Pickers climb onto an orchard platform by a single step behind the deck. I need the plate they tread on.

It lies between two steel cheeks, 212 mm apart, which run from 10 to 124 mm behind the deck's rear face. It joins the cheeks at their lower edges. Nothing supports it in between.

A picker of 100 kg puts the whole weight on one foot, anywhere on the plate. Boots are wet and muddy, and come from either side as well as straight on. Yearly need: 200.

The plate spans 212 mm from cheek to cheek and is 108 mm deep. With 1 kN at mid-span and no help from its ends, it bends with 53 N m. At 4 mm thickness that is 184 MPa, below the 235 MPa of S235. At 3 mm it would be 327. The ends are welded to the cheeks, so the true stress is lower.

Grip comes from ten raised lugs, each 25 x 4 mm on top and 1 mm high. They stand at 45 degrees, turned alternately left and right, so a boot finds an edge across its path whichever way it slides. The pitch is 35 mm, close enough for several to lie under one sole.

The lugs are embossed on the turret punch with one small tool turned both ways. That suits 200 plates, and puts the lugs in a regular field that stays clear of the welded edges.

CAD program (CadQuery, mm):

```python
"""Step tread. The origin is the middle of its underside, 68 mm behind the deck's rear face; y points to the rear, z up."""

import cadquery as cq

TREAD, TREAD_PITCH = (25, 4, 1), 70  # a raised lug's length, width and height; the lugs of the chequer plate are embossed
STEP_W = 220
STEP_T = 4


def tread_lugs(size, pitch=TREAD_PITCH, centre=(0, 0)):
    """Herringbone lugs over a field of this size: (x, y, angle)."""
    columns, rows = (int(side // pitch) for side in size)
    return [(centre[0] + pitch * (i - (columns - 1) / 2), centre[1] + pitch * (j - (rows - 1) / 2), 45 * (-1) ** (i + j)) for j in range(rows) for i in range(columns)]


STEP_TREAD = (STEP_W - 2 * STEP_T, 108)
STEP_LUGS = tread_lugs([side - 30 for side in STEP_TREAD], TREAD_PITCH / 2)

length, width, height = TREAD
plate = cq.Workplane("XY").rect(*STEP_TREAD).extrude(STEP_T)
lug = cq.Workplane("XY").rect(length + 2 * height, width + 2 * height).extrude(height, taper=45)
for x, y, angle in STEP_LUGS:
    placed = lug.rotate((0, 0, 0), (0, 0, 1), angle).translate((x, y, 0))
    plate = plate.union(placed.translate((0, 0, STEP_T))).cut(placed)

result = plate
```
